A snare drum's on-off mechanism is a cast case with sliding parts inside, open at the back. Design what closes that back and carries the case on the drum.

Datum: a flat saddle, 1.5 mm thick, at the middle between two 9.2 mm holes. The shell is 3 mm thick with 8.5 mm holes, 25 mm apart along the drum. M4 screws with washers clamp it from inside, and reach 9.4 mm out from its inner face.

The sliding parts run on a flat plane 15.5 mm above the saddle. The case stands on the same plane: 70 mm long, 41.5 wide over its screw bosses. These have M3 threads 8 mm deep, 34.5 mm apart across and 48 along. The M3 x 10 screws, heads 5.6 mm, are driven from the shell's side.

Worst load: a 100 N sideways shove on the lever, 86.5 mm along the drum from the datum. Damp, sweat. Quantity: 3,000 a year.

The part is a flat plate on a raised foot, die-cast in zinc and chromed.

The plate is 42 x 71 mm, just covering the case, and 3 mm thick. That leaves 7 mm of each 10 mm screw for the 8 mm threads. Its four holes are 3.4 mm.

The foot makes up the other 12.5 mm of height. It is only 20 mm wide, so the screw heads, 17.25 mm from the middle, stay free for a screwdriver. It is hollow, and ribs tie its screw bosses to the walls.

Two spigots of 8 mm enter the shell and end 0.7 mm short of its inside, so that the washers clamp the wall. The shove twists the foot with 100 x 86.5 N mm. Over 25 mm that is 346 N on each spigot, and about 400 with its share of the shove itself: 400 x 2.65 / 49.7 mm³ = 21 MPa at the root.

CAD program (CadQuery, mm):

```python
"""Strainer base. The plate's underside lies on z = 0, 12.5 mm above the saddle; y runs along the drum."""

from math import radians, tan
import cadquery as cq

DRAFT, ROOT = 1.5, 0.4  # of the castings: draft, and radius of inside corners
WALL = 3
MOUNT_PITCH = 25
GASKET = 1.5
LUG_CORNER = 5
SPIGOT_H = GASKET + WALL - 0.7  # ends short of the inside, so that screw and washer clamp the shell
SPIGOT_D, SPIGOT_DRAFT, MOUNT_THREAD, MOUNT_DRILL = 8, 1, 10, 12
BOSS_D, CROSS_RIB, LONG_RIB = 9, 4, 2
FOOT_W, FOOT_L, FOOT_H, FOOT_WALL = 20, 46, 12.5, 2.4
BASE_W, BASE_T = 42, 3
HOUSING_L = 70
CASE_SCREWS = (34.5, 48)


def make_tapped(d, pitch, thread, drilled):
    """A blind tapped hole that runs up from z = 0."""
    core = (d - pitch) / 2
    return (
        cq.Workplane("XZ")
        .polyline([(0, 0), (d / 2, 0), (d / 2, thread), (core, thread), (core, drilled), (0, drilled + 0.6 * core)])
        .close()
        .revolve(360, (0, 0, 0), (0, 1, 0))
    )


def make_spigot():
    """A spigot that passes the gasket and enters the shell; it hangs from z = 0."""
    root = SPIGOT_D / 2 + SPIGOT_H * tan(radians(SPIGOT_DRAFT))
    section = (
        cq.Sketch()
        .polygon([(0, -SPIGOT_H), (SPIGOT_D / 2, -SPIGOT_H), (root, 0), (BOSS_D / 2, 0), (BOSS_D / 2, 1), (0, 1), (0, -SPIGOT_H)])
        .vertices(cq.selectors.NearestToPointSelector((root, 0, 0)))
        .fillet(ROOT)
    )
    return cq.Workplane("XZ").placeSketch(section).revolve(360, (0, 0, 0), (0, 1, 0))


def make_cores(width, length, height, corner):
    """The hollow behind the spigots, less their bosses and the ribs that tie these to the walls and to each other."""
    end = (length - MOUNT_PITCH - CROSS_RIB) / 2
    end_plan = cq.Sketch().rect(width, end).vertices(">Y").fillet(corner)
    cores = (
        cq.Workplane("XY")
        .placeSketch(end_plan)
        .extrude(height, taper=DRAFT)
        .translate((0, (length - end) / 2, 0))
        .mirror("XZ", union=True)
    )
    middle = (
        cq.Workplane("XY")
        .rarray((width + LONG_RIB) / 2, 1, 2, 1)
        .rect((width - LONG_RIB) / 2, MOUNT_PITCH - CROSS_RIB)
        .extrude(height, taper=DRAFT)
    )
    cores = cores.union(middle)
    boss = cq.Workplane(obj=cq.Solid.makeCone(BOSS_D / 2, BOSS_D / 2 + height * tan(radians(SPIGOT_DRAFT)), height))
    for side in (1, -1):
        cores = cores.cut(boss.translate((0, side * MOUNT_PITCH / 2, 0)))
    return (
        cores.edges()
        .filter(lambda e: e.BoundingBox().zlen > 1 and abs(abs(e.Center().y) - MOUNT_PITCH / 2) < BOSS_D / 2 + 0.2)
        .fillet(0.6)
    )


def make_foot():
    """The hollow foot under the plate; it hangs from z = 0."""
    plan = cq.Sketch().rect(FOOT_W, FOOT_L).vertices().fillet(LUG_CORNER)
    cores = make_cores(FOOT_W - 2 * FOOT_WALL, FOOT_L - 2 * FOOT_WALL, FOOT_H, LUG_CORNER - FOOT_WALL)
    foot = (
        cq.Workplane("XY")
        .placeSketch(plan)
        .extrude(-FOOT_H, taper=DRAFT)
        .cut(cores.translate((0, 0, -FOOT_H)))
    )
    spigot = make_spigot()
    for side in (1, -1):
        foot = foot.union(spigot.translate((0, side * MOUNT_PITCH / 2, -FOOT_H)))
    return foot


plate = cq.Sketch().rect(BASE_W, HOUSING_L + 1).vertices().fillet(5)
screw_holes = cq.Workplane("XY").rarray(*CASE_SCREWS, 2, 2).circle(1.7).extrude(BASE_T, taper=-2)

base = (
    cq.Workplane("XY")
    .placeSketch(plate)
    .extrude(BASE_T, taper=2)
    .cut(screw_holes)
    .union(make_foot())
)

# The edges where the foot meets its plate
base = base.edges(
    cq.selectors.BoxSelector(
        (-FOOT_W / 2 - 0.1, -FOOT_L / 2 - 0.1, -0.1),
        (FOOT_W / 2 + 0.1, FOOT_L / 2 + 0.1, 0.1),
    )
).fillet(ROOT)

# The two holes in the spigots: tapped M4
mount_hole = make_tapped(4, 0.7, MOUNT_THREAD, MOUNT_DRILL)
for side in (1, -1):
    base = base.cut(mount_hole.translate((0, side * MOUNT_PITCH / 2, -FOOT_H - SPIGOT_H)))

result = base
```
